Two screw heads show on a flat cover of a children's robot gripper. Hide both with one piece of trim that a worker pushes on with a thumb and that doesn't come off in play.

The screws sit in round holes, 4.2 mm across and 20.8 mm apart. The heads lie 1.6 mm below the surface. The cover's nearest edge runs parallel to the line through the holes, 4 mm away, and along that line the surface is flat for 46 mm. There is no load but fingers. It should be smooth to the touch. 10,000 a year, in a colour that contrasts with the cover.

The screw holes themselves can hold the trim, so it needs no glue. Two pegs, 20.8 mm apart, are 4.24 mm thick with three crush ribs each, 0.1 mm high. They are 1.3 mm long and so end 0.3 mm above the screw heads; longer than 1.6 mm, they would hold the strip off the cover. Square ends would be 4.21 mm across, 0.01 mm wider than the holes, and would catch on the rims instead of finding their way in under a thumb. So the ends have a chamfer of 0.3 mm, which brings them down to 3.6 mm and stops where the ribs begin.

The strip is 27 x 5.5 mm with round ends. It covers both holes and stays 1.25 mm inside the cover's edge. It is 1.4 mm thick, with its upper edge rounded by 0.5 mm so that a fingernail finds little to lift. A shallow groove, 23 x 1.8 mm, runs along the top.

I mould it in ABS, coloured through. Small holes in the pegs' ends thin them out against sinking.

The part in CadQuery (millimetres):

```python
"""Cover strip."""

import math
import cadquery as cq

DRAFT = 0.6
PRESS = 0.04
CRUSH = 0.1
CRUSH_D = 0.8
COVER_SCREWS = ((0, 42.6), (10.4, 6.5), (-10.4, 6.5))
COVER_BORE = 4.2
STRIP_L = 27
STRIP_W = 5.5
TRIM_H = 1.1


def lean(height, angle=DRAFT):
    return abs(height) * math.tan(math.radians(angle))


def crush_ribs(d, z0, z1, count, side=1, at=(0, 0)):
    """Ribs on a plug of diameter d, or with side -1 in a socket, that take up the scatter of a press fit."""
    radius = d / 2 + side * (CRUSH - CRUSH_D / 2)
    return (
        cq.Workplane("XY", origin=(*at, z0))
        .polarArray(radius, 180 / count, 360, count)
        .circle(CRUSH_D / 2)
        .extrude(z1 - z0)
    )


def trim_peg(spot):
    radius = (COVER_BORE + PRESS) / 2
    tip = radius - lean(1)
    peg = (
        cq.Workplane("XZ", origin=(*spot, 0))
        .moveTo(0, 0)
        .lineTo(radius, 0)
        .lineTo(tip, -1)
        .lineTo(tip - lean(0.3, 45), -1.3)  # lead-in
        .lineTo(1, -1.3)
        .lineTo(1, -0.5)
        .lineTo(0, -0.5)
        .close()
        .revolve(360, (0, 0), (0, 1))
    )
    return peg.union(crush_ribs(COVER_BORE + PRESS, 0, -1, 3, at=spot))


def make_cover_strip():
    strip = (
        cq.Workplane("XY")
        .slot2D(STRIP_L, STRIP_W)
        .extrude(TRIM_H + 0.3)
        .faces(">Z")
        .edges()
        .fillet(0.5)
        .faces(">Z")
        .workplane()
        .slot2D(STRIP_L - 4, 1.8)
        .cutBlind(-0.5)
    )
    for x, y in COVER_SCREWS[1:]:
        strip = strip.union(trim_peg((x, 0)))
    return strip


result = make_cover_strip()
```
